This shaft turns the legs on one side of a walking robot, at 79 rpm. Distances run outward from its inner end.
- Bronze bushes, 3 mm bore: from 0 to 3.1 and from 31.1 to 39.1.
- A pinion with a 3 mm bore turns freely on it from 3.15 to 26.4, at 1,750 rpm.
- The output gear, 3 mm bore, is held by an M2.5 set screw at 28.55.
- A steel crank hub, 3 mm bore, sits from 43.6 to 49.25 and must never slip.
- A sensor magnet, 2 mm across and 4 mm long, is glued into the inner end and sticks out 2.5 mm.

The shaft must draw out through the outer bush for service. Jammed, it carries 0.21 N m. A hand on the robot's back bends it with 0.88 N m where it leaves the outer bush. Sixty a year.

Bending decides this part. At 2.95 mm diameter, 880 N mm makes 880 / 2.52 = 350 MPa, while the jam torque adds only about 42 MPa in shear. So the bar is 42CrMo4, quenched and tempered to 900 MPa yield; mild steel would bend.

The shaft is turned, 49.25 mm long, with 0.05 mm of play in its bushes. Up to the crank it has no shoulder, so it slides out once the set screw is slack. The gears and bushes around it fix the axial places.

The last 5.65 mm is knurled to 3.02 mm and pressed into the crank. It stays outside the bushes, so the larger size is no hindrance.

A milled flat, 4 mm long, takes the set screw at 28.55. It keeps the screw's burr below the running surface, so the gear still slides off. The magnet's seat is 2.05 mm across and 1.5 mm deep, which leaves a wall of 0.45 mm.

CAD program (build123d, mm):

```python
"""Crankshaft."""

from build123d import *

PLAY = 0.05  # between faces that turn on each other
RUN = 0.05  # off a shaft that runs in a reamed hole
TIGHT = 0.02
LEAD = 0.3
LINK_T = 1.2
WASHER_T = 0.5
HOUSING_IN = 11
HOUSING_OUT = 45
RAIL_T = 3
SHAFT_D, FLAT_DEPTH, FLAT_L = 3, 0.5, 4
MAGNET_D = 2
MAGNET_SEAT = 1.5
PILOT_L = 1.4
OUTER_BUSH_L = 4
FLANGE_T = 1
COLLAR_L = 4.4
WHEEL_HUB_L = 5
WEB_T = 2
SHAFT_Y = HOUSING_IN - PILOT_L + LEAD
BAY_OUT = HOUSING_OUT - OUTER_BUSH_L - PLAY
RAIL_Y = HOUSING_OUT + FLANGE_T
RAIL_OUT = RAIL_Y + RAIL_T
HUB_Y = RAIL_OUT + COLLAR_L + 2 * PLAY
FRONT_LINK_Y = HUB_Y + PLAY
LAYER = LINK_T + WASHER_T + 2 * PLAY
REAR_LINK_Y = FRONT_LINK_Y + LAYER
WEB_Y = REAR_LINK_Y + LAYER
WEB_FACE_Y = WEB_Y + WEB_T


def block(x0, x1, y0, y1, z0, z1, mode=Mode.ADD):
    """A box between its faces, as a feature of the part being built."""
    with Locations(((x0 + x1) / 2, (y0 + y1) / 2, (z0 + z1) / 2)):
        Box(abs(x1 - x0), abs(y1 - y0), abs(z1 - z0), mode=mode)


def round_bar(d, z0, z1, at=(0, 0), mode=Mode.ADD):
    with Locations((*at, (z0 + z1) / 2)):
        Cylinder(d / 2, abs(z1 - z0), mode=mode)


CRANKSHAFT = (WEB_FACE_Y - SHAFT_Y, BAY_OUT - WHEEL_HUB_L / 2 - SHAFT_Y, WEB_FACE_Y - HUB_Y, MAGNET_SEAT)


def shaft(length, flat_at, seat=0, magnet_seat=0):
    """It draws out through its bushes once its wheel's set screw is slack."""
    with BuildPart() as rod:
        round_bar(SHAFT_D - RUN, 0, length)
        if seat:
            round_bar(SHAFT_D + TIGHT, length - seat, length)
        ends = rod.edges().filter_by(GeomType.CIRCLE).sort_by(Axis.Z)
        chamfer([ends[0], ends[-1]], LEAD)
        block(SHAFT_D / 2 - FLAT_DEPTH, SHAFT_D, -SHAFT_D, SHAFT_D, flat_at - FLAT_L / 2, flat_at + FLAT_L / 2, Mode.SUBTRACT)
        if magnet_seat:
            round_bar(MAGNET_D + RUN, 0, magnet_seat, mode=Mode.SUBTRACT)
    return rod.part


result = shaft(*CRANKSHAFT)
```
